This toy dog rolls on hidden wheels; its legs are fixed and only have to look right and survive play. The right hind leg goes on from outside, onto a closed body.

Positions are x back from the nose and z up from the floor; depths are from the body's flat, which lies 19 mm out from the centre plane.

- The flat has a blind hole at x 63.8, z 22.7, 1.4 across and 5.9 deep, in which a 1.7 mm screw can cut its thread.
- It has two more holes, 4.2 across and clear to a depth of 1.9, at x 68, z 26.8 and x 59.5, z 19.9.
- A wheel 16 across turns at x 64, z 8. Its outer face lies 1 mm inside the flat, and nothing may touch it.
- The paw seems to stand on the floor but must clear it by 0.5 mm or more.
- Stay within 8.5 mm of the flat, as the dog may be 55 mm wide.
- Load: 50 N along x at the paw, at z 4.
- Yearly need: 200,000.

A single screw would let the leg swing, so two pegs, 4 mm across and 1.8 mm long, sit in the body's holes on either side of it. The 50 N acts 18.7 mm below the screw. That makes 935 N mm, or 85 N on each peg at 10.9 mm apart, and at most 110 N with the direct push. Each peg is hollow, with a 2 mm bore to keep its wall even, and has 9.4 mm² to shear: 12 MPa.

The leg is an ABS shell with a 1.4 mm wall, moulded open toward the body. One core forms the inside, and the wheel keeps its 1 mm of air. Webs 1 mm thick tie the pegs to the screw's boss and to the skin.

The screw comes from outside through a 3.5 mm well. Its head bears 4.8 mm out from the flat, so a 10 mm screw reaches 5.2 mm into the body. The paw ends about 0.8 mm above the floor. The hip disc, its slot and the grooves are decoration.

The model, in CadQuery:

```python
"""Right hindleg. x and z are those of the brief; y = 0 is the dog's centre plane, so the body's flat lies at y = 19.
It is drawn as the left leg, at -y, and mirrored at the end."""

import math
import cadquery as cq

LEG_WALL = 1.4
LEDGE = 1.0
DRAFT, RIB_DRAFT, SEAT_DRAFT = 1.0, 0.7, 0.5
LEAN = 0.02  # the slope of all sculpted faces where they reach their parting line
LEAD_IN = 0.3
FAR = 32  # beyond the left side of the dog
HINDLEG = [(64.5, 32.2, 64.5, 32.2, 0, 0), (59, 31.4, 69.5, 31, 5, 0), (54.8, 25.3, 71.8, 26, 6.9, 0), (55, 17.2, 71.3, 19.8, 7.5, 0.05),
           (59.9, 11, 77.3, 14.8, 7.6, 0.15), (57.8, 7.8, 79, 8, 7.6, 0.1), (57, 3.1, 78, 3, 7.4, 0.05), (59.7, 0.8, 73.8, 1, 5.2, 0), (66.5, 0.8, 66.5, 0.8, 0, 0)]
LIMB_FULLNESS, LIMB_STEPS, LIMB_POINTS = 2.35, 4, 14
HIND_SEAT = 19  # where the leg meets the body
HIND_DISC = (67.5, 26, 5.2, 6.8, -135, 6.3, 0.35)  # x, z, half sizes along and across its slope, the way it rises, height, slope
DISC_CROWN, DISC_EDGE = 0.5, 0.8
HIND_SLOT = ((66.6, 26.6), (69.4, 29.2))
SLOT_W, SLOT_DEPTH, GROOVE_W, GROOVE_DEPTH = 1.3, 0.5, 0.6, 0.4
HIND_GROOVES = [[(54, 19.6, 0), (62.5, 17.6, 12), (68.8, 12.8, 9), (70.8, 6.9, 0.4), (77, 8, 0)], [(58.9, 6.8, 0), (60.2, 10.2, 0)]]
LEG_PEG_D = 4
PEG_L = 1.8
WEB_T, WEB_L = 1, 12  # the webs that brace the leg's pegs
CLEAR_D = 1.9
WELL_D, WELL_BOSS_D = 3.5, 5.4
HIND_SCREW = (63.8, 22.7)
HIND_PEGS = ((68, 26.8), (59.5, 19.9))  # one on each side of the screw
RIGHT_CLAMP = 4.8  # what the leg's screw passes through


def between(rows, t):
    """The row at t, on the cubic B-spline that the rows steer; t = 0 lies at the second row."""
    i = min(int(t), len(rows) - 4)
    f = t - i
    weights = ((1 - f) ** 3, 3 * f**3 - 6 * f**2 + 4, -3 * f**3 + 3 * f**2 + 3 * f + 1, f**3)
    return [sum(w * v for w, v in zip(weights, column)) / 6 for column in zip(*rows[i:i + 4])]


def beyond_seat():
    """All the space to the left of the plane on which the leg lies."""
    return cq.Workplane("XZ", origin=(0, -HIND_SEAT, 0)).rect(200, 200).extrude(FAR)


def lofted(sections):
    """A smooth solid through half sections, which run on a little past the parting plane and are cut off there."""
    wires = []
    for points in sections:
        middle = (points[0] + points[-1]) / 2
        ends = [p + (cq.Vector(0, 1, 0) + (p - middle).normalized() * LEAN) * (p - q).Length
                for p, q in ((points[0], points[1]), (points[-1], points[-2]))]
        curve = cq.Edge.makeSpline([ends[0], *points, ends[1]], parameters=list(range(len(points) + 2)))
        wires.append(cq.Wire.assembleEdges([curve, cq.Edge.makeLine(ends[1], ends[0])]))
    return cq.Workplane(obj=cq.Solid.makeLoft(wires)).intersect(beyond_seat())


def limb(rows, seat, depth=0.0):
    """A leg that lies on its seat, at a depth under its outer face."""
    turned = lambda r: (r[2], r[3], r[0], r[1], -r[4], r[5])
    steer, spans = [turned(rows[1]), *rows, turned(rows[-2])], len(rows) - 1

    def face(t, a):
        xf, zf, xr, zr, height, crest = between(steer, t)
        full = (abs(math.cos(a)) ** LIMB_FULLNESS + abs(math.sin(a)) ** LIMB_FULLNESS) ** (-1 / LIMB_FULLNESS)
        rise = full * math.sin(a)
        across = -full * math.cos(a) * (1 - LEAN * rise)
        across = (1 + across + crest * (rise**2 if rise > 0 else 0)) / 2
        return cq.Vector(xf + across * (xr - xf), -height * rise, zf + across * (zr - zf))

    hand = math.copysign(1, rows[0][1] - rows[-1][1])
    count, sections = spans * LIMB_STEPS, []
    for k in (0.25, *range(1, count), count - 0.25):
        t, points = spans * k / count, []
        for j in range(LIMB_POINTS + 1):
            a = math.pi * j / LIMB_POINTS
            normal = (face(t + 0.001, a) - face(t - 0.001, a)).cross(face(t, a + 0.001) - face(t, a - 0.001))
            normal = cq.Vector(normal.x, normal.y if 0 < j < LIMB_POINTS else 0, normal.z).normalized() * hand
            points.append(face(t, a) - normal * depth)
        if k < 1 or k > count - 1:
            cap = cq.Plane(points[0], normal=(points[-1] - points[0]).cross(cq.Vector(0, 1, 0)))
            points = [p.projectToPlane(cap) for p in points]
        sections.append([p - cq.Vector(0, seat, 0) for p in points])
    return lofted(sections)


def slot(ends, width):
    """A straight groove with round ends, drawn out to the left."""
    (u0, v0), (u1, v1) = ends
    return (
        cq.Workplane("XZ", origin=((u0 + u1) / 2, 1, (v0 + v1) / 2))
        .slot2D(math.dist(*ends) + width, width, math.degrees(math.atan2(v1 - v0, u1 - u0)))
        .extrude(FAR + 1)
    )


def stroke(corners, width):
    """A groove along corners (u, v, radius), drawn out to the left."""
    if len(corners) == 2:
        return slot([c[:2] for c in corners], width)
    path = cq.Workplane("XZ", origin=(0, 1, 0)).moveTo(*corners[0][:2])
    for before, (u, v, radius), after in zip(corners, corners[1:], corners[2:]):
        corner = cq.Vector(u, v, 0)
        back = (cq.Vector(before[0], before[1], 0) - corner).normalized()
        on = (cq.Vector(after[0], after[1], 0) - corner).normalized()
        trim = radius / math.tan(back.getAngle(on) / 2)
        first, last = corner + back * trim, corner + on * trim
        path = path.lineTo(first.x, first.y).tangentArcPoint((last.x, last.y), relative=False)
    return path.lineTo(*corners[-1][:2]).offset2D(width / 2).extrude(FAR + 1)


def post(at, d, start, end, taper=DRAFT):
    """A round post along y, between two distances out to the left, d across at its start; a positive taper narrows it."""
    length = end - start
    return cq.Solid.makeCone(d / 2, d / 2 - length * math.tan(math.radians(taper)), length,
                             cq.Vector(at[0], -start, at[1]), cq.Vector(0, -1, 0))


def peg(at, d, tip, root):
    """A peg along y with a chamfered tip, d across there."""
    r, length = d / 2, root - tip
    profile = [(0, 0), (r - LEAD_IN, 0), (r, -LEAD_IN), (r + (length - LEAD_IN) * math.tan(math.radians(RIB_DRAFT)), -length), (0, -length)]
    return cq.Workplane("XY", origin=(at[0], -tip, at[1])).polyline(profile).close().revolve(360, (0, 0, 0), (0, 1, 0))


def disc(size, seat, depth=0.0):
    """The slightly crowned disc at the hip: turned round, then drawn oval and leaned."""
    x, z, along, side, way, height, slope = size
    radius, top, edge = along - depth, height - depth, max(DISC_EDGE - depth, 0.3)
    crown_r = (radius**2 + DISC_CROWN**2) / (2 * DISC_CROWN)
    half = math.atan2(DISC_CROWN, radius)
    profile = (
        cq.Workplane("XZ")
        .moveTo(0, top)
        .threePointArc((crown_r * math.sin(half), top - crown_r * (1 - math.cos(half))), (radius, top - DISC_CROWN))
        .lineTo(radius + 2 * height * LEAN, -height)
        .lineTo(0, -height)
        .close()
    )
    rim = profile.vertices(cq.selectors.NearestToPointSelector((radius, 0, top - DISC_CROWN))).vals()
    rounded = profile.val().fillet2D(edge, rim)
    turned = (
        cq.Workplane("XZ")
        .add(rounded)
        .toPending()
        .revolve(360, (0, 0, 0), (0, 1, 0))
        .rotate((0, 0, 0), (0, 0, 1), 180)
    )
    leaned = turned.val().transformGeometry(
        cq.Matrix([[1, 0, 0, 0], [0, (side - depth) / radius, 0, 0], [slope, 0, 1, 0], [0, 0, 0, 1]])
    )
    return (
        cq.Workplane(obj=leaned)
        .rotate((0, 0, 0), (0, 0, 1), way)
        .rotate((0, 0, 0), (1, 0, 0), 90)
        .translate((x, -seat, z))
        .intersect(beyond_seat())
    )


def leg_outside():
    lines = stroke(HIND_GROOVES[0], GROOVE_W).union(stroke(HIND_GROOVES[1], GROOVE_W)).cut(limb(HINDLEG, HIND_SEAT, GROOVE_DEPTH))
    mark = slot(HIND_SLOT, SLOT_W).cut(disc(HIND_DISC, HIND_SEAT, SLOT_DEPTH))
    return limb(HINDLEG, HIND_SEAT).union(disc(HIND_DISC, HIND_SEAT)).cut(lines).cut(mark)


def web(at, angle, along, width):
    """A web through a peg, over a span along its way; it thickens from the seat outwards."""
    start = HIND_SEAT - 1
    height = FAR - start
    grow = height * math.tan(math.radians(SEAT_DRAFT))
    length, thick = along[1] - along[0] + 2 * grow, width + 2 * grow
    return (
        cq.Workplane("XY")
        .wedge(length, height, thick, grow, grow, length - grow, thick - grow)
        .translate((sum(along) / 2, -(start + FAR) / 2, 0))
        .rotate((0, 0, 0), (0, 1, 0), -angle)
        .translate((at[0], 0, at[1]))
    )


def peg_bore(at):
    return post(at, LEG_PEG_D - 2 * LEDGE, HIND_SEAT - PEG_L, FAR, RIB_DRAFT)


def leg_frame():
    """The screw's boss and the roots of both pegs, tied to each other and to the skin by webs."""
    frame = cq.Workplane(obj=post(HIND_SCREW, WELL_BOSS_D, HIND_SEAT - 1, FAR, -DRAFT))
    for at in HIND_PEGS:
        reach = math.dist(at, HIND_SCREW)
        angle = math.degrees(math.atan2(at[1] - HIND_SCREW[1], at[0] - HIND_SCREW[0]))
        frame = frame.union(web(at, angle, (-reach, WEB_L / 2), WEB_T))
        frame = frame.union(web(at, angle, (-WEB_T / 2, WEB_T / 2), WEB_L))
    for at in HIND_PEGS:
        frame = frame.union(peg(at, LEG_PEG_D, HIND_SEAT - PEG_L, FAR))
    for at in HIND_PEGS:
        frame = frame.cut(cq.Workplane(obj=peg_bore(at)))
    return frame


def leg_inside():
    return limb(HINDLEG, HIND_SEAT, LEG_WALL).union(disc(HIND_DISC, HIND_SEAT, LEG_WALL + 0.1)).cut(leg_frame())


# the screw's well, cored from outside, and its clearance hole, cored from inside
well = cq.Workplane(obj=post(HIND_SCREW, WELL_D, HIND_SEAT + RIGHT_CLAMP, FAR, -DRAFT))
clearance = (
    cq.Workplane("XZ", origin=(HIND_SCREW[0], -(HIND_SEAT - 0.5), HIND_SCREW[1]))
    .circle(CLEAR_D / 2)
    .extrude(RIGHT_CLAMP + 1)
)

part = leg_outside().cut(leg_inside()).cut(well).cut(clearance)

# the two hollow pegs that keep the leg from turning about its screw, from their tips out to the seat
for at in HIND_PEGS:
    part = part.union(peg(at, LEG_PEG_D, HIND_SEAT - PEG_L, HIND_SEAT).cut(cq.Workplane(obj=peg_bore(at))))

result = part.mirror("XZ")
```
